This piece joins a toy robot's arm to its chest and lets a child swing the arm all round, in clicks of 15°. Along the swing axis, from the chest's outer face, it finds inward the chest's wall, 1.8 mm thick with an 11.84 mm hole, where a 1 mm rubber ring brakes it; then, from 2.4 to 5.4 mm, a spring leaf whose round nose, of 0.85 mm radius, stands 8 mm below the axis when free and should be pressed down 0.3 mm at rest; and from 6 to 7.5 mm a rib with a 7.24 mm hole. Outward, from 0.3 to 2.6 mm, comes the arm cap's wall with a square hole, 8.88 mm across corners, and the cap's 26 mm rim stands about half a millimetre off the chest; a push on the fist tips the joint with up to 1.33 N·m, and 400,000 are made a year.

One piece has to be bearing, brake seat, click wheel and key. Acetal slides well on the chest's plastic and takes the nose's rubbing, and a mould with two slides forms all the steps at once.

A 7 mm tail and an 11.6 mm journal run in the two holes. The journal's groove leaves the ring 0.8 mm, so it is squeezed by a fifth. Between them sits a 17.2 mm wheel with 24 notches, one every 15°. They are 0.3 mm deep and have a radius of 1 mm, so that the nose settles in them. Their floors lie 8.3 mm from the axis, which presses the nose down by the 0.3 mm asked.

Outside, a square, 8.8 mm across corners, turns the cap, and an 11 mm flange keeps it on. A 4 mm bore evens out the thick middle. The square is the weak section: 1,330 / 26 = 51 MPa, until the cap's rim lands on the chest and shares the load. That needs a test.

CAD program (OpenSCAD, mm):

```openscad
// Shoulder block.
// Its tail and journal turn in the torso, a friction ring lies in its groove, its square keys it in the cap, and its wheel clicks over the spring leaf.
// z runs outward from the wheel's inner face, which lies 5.5 mm inward of the chest's outer face.

$fn = 96;

eps = 0.01;
BORE_DRAFT = 0.6;
GROOVE = [1.3, 0.68];
GROOVE_AT = 0.95;
CHEST_X = 33.9;
LIFT_X = 45.5;
CAP_X = -11.2;
BLOCK_R = 5.5;
BLOCK_KEY = 4.4;
BLOCK_TAIL_R = 3.5;
WHEEL_R = 8.6;
LOBES = 24;
LOBE = 0.3;
WHEEL_X = [28.4, 31.7];
JOURNAL_R = 5.8;

// Steps for a spool: the seat of a friction ring in a journal of that radius.
function groove(radius, y) =
    let (wide = GROOVE[0], deep = GROOVE[1])
    [[radius, y - wide / 2], [radius - deep, y - wide / 2 + 0.05],
     [radius - deep, y + wide / 2 - 0.05], [radius, y + wide / 2]];

// A closed [radius, z] outline turned about z.
module turned(steps) {
    rotate_extrude() polygon(steps);
}

module shoulder_block() {
    inner = WHEEL_X[0];
    outer = WHEEL_X[1];
    neck = LIFT_X + CAP_X - 0.2;
    flange = LIFT_X + CAP_X + 2.35;
    bore_top = flange - inner - 0.4;

    difference() {
        union() {
            // tail, wheel and journal
            turned([
                [0, -3], [BLOCK_TAIL_R - 0.4, -3], [BLOCK_TAIL_R, -2.6], [BLOCK_TAIL_R + 0.03, 0],
                [WHEEL_R, 0], [WHEEL_R, outer - inner - 0.3], [JOURNAL_R, outer - inner - 0.1],
                each groove(JOURNAL_R, CHEST_X - GROOVE_AT - inner),
                [JOURNAL_R, neck - inner + 0.05], [0, neck - inner + 0.15]
            ]);

            // square key
            translate([0, 0, neck - inner - 1])
                cylinder(r = BLOCK_KEY, h = flange - neck + 1.5, $fn = 4);

            // flange
            turned([
                [0, flange - inner - 0.1], [BLOCK_R, flange - inner + 0.12],
                [BLOCK_R, flange - inner + 1.1], [0, flange - inner + 1.1]
            ]);
        }

        // notches between the wheel's lobes
        for (k = [0 : LOBES - 1])
            rotate([0, 0, k * 360 / LOBES])
                translate([WHEEL_R + 1 - LOBE, 0, -eps])
                    cylinder(d = 2, h = outer - inner + eps);

        // drafted blind bore, 4 across at the tail's end
        translate([0, 0, -3 - eps])
            cylinder(r1 = 2 + eps * tan(BORE_DRAFT),
                     r2 = 2 - (bore_top + 3) * tan(BORE_DRAFT),
                     h = bore_top + 3 + eps);
    }
}

shoulder_block();
```
